- Two antenna sockets must stand in a V under a quadcopter's roof, and stay still while the antennas are screwed on from outside.
- Positions: x from the centreline, y aft, z up.
- Roof openings: 10.5 mm in diameter, centred at (±11.7, −43.5, 62), leaning outward 18°.
- Sockets: 6.35 mm thread, 10 mm long, above an 8 mm hexagon collar 1.5 mm thick; a nut 2 mm high; an 8 mm cable tail below.
- Supports: two crosswise posts, 5 mm in diameter, at y = −54 and −32, z = 47, held between upright plates 25 mm apart. The plates are 2.5 mm thick with their top at z = 51.2.
- The middle 10 mm of the front post belongs to another tray.
- Tightening torque: 0.5 N m by hand.
- Quantity: 150 a year.

Torque is the main load, so each socket's collar sits in a hexagon pocket, 8.3 mm across flats. With an arm of about 1.5 mm on each flat, 500 / (6 × 1.5) = 56 N, or some 16 MPa on the contact; PA12 yields at about 45.

The holder is a gable: a shelf sloping 18° on each side, so both sockets stand square to its surface. Their seats are at x = ±9.4, z = 55, on the axes of the roof openings. That brings the thread's end over 2 mm above the roof, where fingers can turn an antenna's nut.

Above the pockets 2.2 mm of shelf remains for the nut to clamp. The shelf's edges reach out over the upright plates with 0.4 mm to spare.

Legs lead down to sleeves with crush ribs on both posts. The front sleeve is split to leave the tray its place. Sintering makes all this in one piece.

The part in CadQuery (millimetres):

```python
"""Video antenna holder. A roof-shaped shelf above the upright plates that stands the two SMA sockets in a V; hexagon pockets keep them from turning."""

import math
import cadquery as cq

M3_POST_D = 5
PLAY = 0.4  # across a printed seat or sleeve
CRUSH, CRUSH_R, CRUSH_L = 0.15, 0.6, 3  # ribs by which a printed sleeve grips its standoff: interference, radius, length
LEAD_IN = 0.3
SPINE_GAP = 25
SPINE_T = 2.5
SPINE_X = SPINE_GAP / 2
SPINE_DIP_Z = 47
SPINE_POSTS = [(-54, SPINE_DIP_Z), (-32, SPINE_DIP_Z)]
SIDE_PORT, ANTENNA_V = (11.7, -43.5, 62), 18
SMA_D = 6.35
SMA_AF = 8
SMA_COLLAR = 1.5
SMA_Z, SHELF_T, SHELF_L = 55, 2.2, 12.4  # the sockets end 2.6 above the roof, so that fingers and spanner turn an antenna's nut
SMA_X = SIDE_PORT[0] - (SIDE_PORT[2] - SMA_Z) * math.tan(math.radians(ANTENNA_V))
SLEEVE_R, SLEEVE_SPLIT = 3.8, 5
SIDES = (1, -1)


def symmetric(corners):
    return corners + [(-u, v) for u, v in reversed(corners)]


def turned(corners):
    """A solid of revolution about x, from half of its profile."""
    return cq.Workplane("XY").polyline(symmetric(corners)).close().revolve(360, (0, 0, 0), (1, 0, 0))


def sleeve_bore(diameter, length, post_d):
    """A bore along x with a lead-in at both ends. For a standoff, three tapered crush ribs stand inside each end."""
    r, end = diameter / 2, length / 2
    bore = turned([(end, 0), (end, r + LEAD_IN), (end - LEAD_IN, r)])
    rib = turned([(CRUSH_L / 2, 0), (CRUSH_L / 2, CRUSH_R / 3), (CRUSH_L / 2 - CRUSH_R, CRUSH_R)])
    rib_x, rib_r = end - LEAD_IN - CRUSH_L / 2, post_d / 2 - CRUSH + CRUSH_R
    for side in SIDES:
        for angle in (30, 150, 270):
            a = math.radians(angle)
            bore = bore.cut(rib.translate((side * rib_x, rib_r * math.cos(a), rib_r * math.sin(a))))
    return bore


(front_y, post_z), (rear_y, _) = SPINE_POSTS
half, slope, y = SPINE_X - PLAY / 2, math.tan(math.radians(ANTENNA_V)), SIDE_PORT[1]
top, under = (SMA_Z + SMA_X * slope + rise * math.hypot(1, slope) for rise in (SHELF_T, -SMA_COLLAR))


def gable(ridge, x, reach):
    """A gabled block that reaches to both sides of the sockets' plane."""
    return (
        cq.Workplane("XZ", origin=(0, y, 0))
        .polyline([(0, ridge), (x, ridge - x * slope), (x, post_z - SLEEVE_R), (-x, post_z - SLEEVE_R), (-x, ridge - x * slope)])
        .close()
        .extrude(reach, both=True)
    )


# legs
holder = (
    cq.Workplane("YZ")
    .polyline([(front_y, post_z), (rear_y, post_z), (y + SHELF_L / 2, top), (y - SHELF_L / 2, top)])
    .close()
    .extrude(half, both=True)
    .intersect(gable(top, SPINE_X, SHELF_L))
)

# room under the shelf
holder = holder.cut(gable(under, SPINE_X, SMA_AF / 2 + PLAY))

# shelf
shelf_x = SPINE_X + SPINE_T
holder = holder.union(gable(top, shelf_x, SHELF_L / 2).cut(gable(under, shelf_x, SHELF_L)))

sleeves = cq.Workplane("YZ").pushPoints(SPINE_POSTS).circle(SLEEVE_R).extrude(half, both=True)
holder = holder.union(sleeves)

# room for the tray's sleeve
room = (
    cq.Workplane("XY")
    .box(2 * (SLEEVE_SPLIT + PLAY), 3 * SLEEVE_R, 30)
    .translate((0, front_y + SLEEVE_R + PLAY - 1.5 * SLEEVE_R, post_z))
)
holder = holder.cut(room)

bore = sleeve_bore(M3_POST_D + PLAY, 2 * half, M3_POST_D)
for post_y, z in SPINE_POSTS:
    holder = holder.cut(bore.translate((0, post_y, z)))

for side in SIDES:
    seat = cq.Workplane("XY", origin=(side * SMA_X, y, SMA_Z)).transformed(rotate=(0, side * ANTENNA_V, 0))
    pocket = seat.polygon(6, (SMA_AF + LEAD_IN) / math.cos(math.pi / 6)).extrude(-SMA_COLLAR - PLAY / 2)
    hole = seat.circle((SMA_D + PLAY) / 2).extrude(2 * SHELF_T)
    holder = holder.cut(pocket).cut(hole)

result = holder
```
